Two piston rods a year, for the cylinders that swing a walking robot's middle legs.

The rod joins an aluminium piston to a nut in a slide. Both have M4 threads right through, and both are 6 mm thick. Whatever the position, the facing sides of piston and nut are 66 mm apart. Between them the rod runs through a bronze bush with a 5 mm bore and an O-ring made for a 5 mm rod. The stroke is 24 mm, at up to 60 mm/s.

Normal thrust is at most 156 N either way. If the regulator fails it can reach 488 N. The nut floats, so there is no side load to speak of. The supply air may carry some moisture, and the rod must not rust or wear its seal.

The seal decides the surface and the damp air the metal: stainless 303, turned, threaded and then ground. The ground diameter is 4.96 mm, which gives 0.04 mm of play in the bush.

Each end steps down to an M4 stud 6 mm long, as long as piston and nut are thick. The shoulders are 66 mm apart and take the push; the threads take the pull. The length is thus set by two square faces and not by how far a thread is turned in.

At each shoulder the thread runs out into a relief, 3 mm in diameter and 1.5 mm long, so that piston and nut seat fully. This is the weakest section, with 7.1 mm². The worst load of 488 N makes 69 MPa there, and normal work 22 MPa.

The edges of the ground part are tapered for the sake of the O-ring, which the nut's end passes as the rod goes in. The taper alone is too small: it starts at 4.66 mm, but the O-ring, with its 1.5 mm cord in a groove 7.5 mm across, reaches in to 4.5 mm, so a sharp edge there could still cut it. The edge of the shoulder therefore has a smooth radius of 0.2 mm, which starts at 4.36 mm. Both ends have it, so that the rod can go in either way round. The shoulders that are left press on piston and nut with about 205 MPa at 488 N, and with 65 MPa in normal work. The rod is the softest of the three: annealed 303 yields at about 240 MPa, the piston's 6061-T6 aluminium at about 275 MPa, the nut's 7075-T6 at about 500 MPa. So the shoulders hold if the regulator fails, but with little to spare.

CAD program (CadQuery, mm):

```python
"""Short piston rod."""

import cadquery as cq

ROD_L = 66
ROD_D = 5
ROD_PLAY = 0.04
ROD_THREAD, ROD_THREAD_L, RELIEF_D, RELIEF_L = 4, 6, 3, 1.5
ROD_EDGE_R = 0.2  # on both shoulders: the O-ring reaches further in than the taper


def rod_section(rod_l):
    """The rod lies from z = 0 to its length, with an M4 stud and a relief at each end."""
    r, stud, relief = (ROD_D - ROD_PLAY) / 2, ROD_THREAD / 2, RELIEF_D / 2
    end = [
        (0, ROD_THREAD_L),
        (relief, ROD_THREAD_L),
        (stud, ROD_THREAD_L - 0.5),
        (stud, RELIEF_L),
        (relief, RELIEF_L),
        (relief, 0),
        (r - 0.15, 0),
        (r, -0.5),
    ]
    corners = [(x, -z) for x, z in end] + [(x, rod_l + z) for x, z in reversed(end)]
    return cq.Workplane("XZ").polyline(corners).close()


result = (
    rod_section(ROD_L)
    .revolve(360, (0, 0), (0, 1))
    # the shoulders' rims: third radius up, after the relief and the stud
    .edges("%CIRCLE")
    .edges(cq.selectors.RadiusNthSelector(2))
    .fillet(ROD_EDGE_R)
)
```
